Piston for a 40 mm double-acting air cylinder whose rod also takes side blows from pallets. Its front face is the datum.

- In front: a magnet holder's 28.6 mm hub, and a 38 mm ring magnet that the piston must shut in.
- Rod: 11.96 mm spigot with an O-ring between 1.2 and 3.3 mm. A spring washer, 18.1 mm across, bears 5 mm behind the datum, under a high nut, 17 mm across flats and 10 mm high. The rod ends at 17.8 mm. About 6 kN of clamping.
- Seal: double acting, 40 x 32 x 3 mm.
- Rear bearing: a split ring, 37 mm inside and 4 mm wide, as far back as possible, carrying 1.2 kN sideways.
- Rear stop: a bumper, 26.5 to 33 mm across, at 11.65 mm. There a 3 mm air hole in the bore wall, its edge at 11.3 mm, must stay open. Inside the bumper the rear cover has a pocket for the nut, 21 mm across and down to 19.15 mm.
- Up to 1.0 MPa on either side; 3,000 a year.

Turned from 6061-T6 bar, with bore and grooves cut in one chucking so that seal and bearing run true to the rod.

The order along the 11.65 mm length follows from the side load. The seal groove is in front, from 1.3 to 4.7 mm. The bearing's groove lies behind it, from 5.7 to 9.9 mm, which gives the longest span to the rod's front bearing. The lands are 39.2 mm across, 0.4 mm clear of the bore all round, so the bearing ring touches and the metal doesn't.

The 1.8 mm washer and nearly half of the nut sink into a 25 mm recess behind a 5 mm web. The other 5.15 mm of the nut stands out and enters the rear cover's pocket, where the rod's end stays 1.35 mm off the floor. This saves length and leaves a rear face from 25.6 to 36 mm, enough for the whole bumper.

The last 0.7 mm of the rim is cut down to 36 mm. Without this step the rim would cover part of the air hole when the piston rests at the rear.

A chamfer in the front of the bore leads the O-ring in.

The part in OpenSCAD (millimetres):

```openscad
// Piston.

$fn = 96;

BORE = 40;
STROKE = 25;
EDGE = 0.3;  // broken edges
LEAD = 0.5;  // lead-in of seats and spigots, across
BODY_L = 53 + STROKE;
COVER_END = 22;
CLIP_GROOVE_W = 1.85;
CLIP_MARGIN = 3.8;
CLIP_Z = BODY_L - CLIP_MARGIN - CLIP_GROOVE_W;
PLATE_T = 5.5;
PLATE_Z = CLIP_Z - PLATE_T;
BUMPER_T = 3;
BUMPER_SUNK = 2;
BUMPER_PROUD = BUMPER_T - BUMPER_SUNK;
MAGNET_T = 4;
MAGNET_PLAY = 0.2;
HOLDER_FLANGE_T = 2;
HOLDER_L = HOLDER_FLANGE_T + MAGNET_T + MAGNET_PLAY;
HOLDER_Z = COVER_END + BUMPER_PROUD + STROKE;
PISTON_Z = HOLDER_Z + HOLDER_L;
PISTON_L = PLATE_Z - BUMPER_PROUD - PISTON_Z;
PISTON_D = 39.2;
PISTON_BORE = 12;
PISTON_STEP_D = 36;
PISTON_STEP_L = 0.7;  // lets air from the rear port behind the piston
NUT_RECESS_D = 25;
PISTON_WEB = 5;
PISTON_SEAL_BORE = 32;
SEAL_GROOVE_Z = 1.3;
SEAL_GROOVE_W = 3.4;
WEAR_BORE = 37;
WEAR_GROOVE_Z = 5.7;
WEAR_GROOVE_W = 4.2;

// A turned outline from [diameter, z] corners, to be revolved about z.
module half_section(corners) {
    polygon([for (c = corners) [c[0] / 2, c[1]]]);
}

// The section of a plain ring or groove.
module band(inner_d, outer_d, z, width) {
    translate([inner_d / 2, z])
        square([(outer_d - inner_d) / 2, width]);
}

step_z = PISTON_L - PISTON_STEP_L;

module outline() {
    half_section([
        [PISTON_BORE + 2 * LEAD, 0],
        [PISTON_D - 2 * EDGE, 0],
        [PISTON_D, EDGE],
        [PISTON_D, step_z],
        [PISTON_STEP_D, step_z],
        [PISTON_STEP_D, PISTON_L],
        [NUT_RECESS_D + 2 * EDGE, PISTON_L],
        [NUT_RECESS_D, PISTON_L - EDGE],
        [NUT_RECESS_D, PISTON_WEB],
        [PISTON_BORE, PISTON_WEB],
        [PISTON_BORE, 2 * LEAD]
    ]);
}

module seal_groove() {
    band(PISTON_SEAL_BORE, BORE, SEAL_GROOVE_Z, SEAL_GROOVE_W);
}

module wear_groove() {
    band(WEAR_BORE, BORE, WEAR_GROOVE_Z, WEAR_GROOVE_W);
}

module piston() {
    rotate_extrude()
        difference() {
            outline();
            seal_groove();
            wear_groove();
        }
}

piston();
```
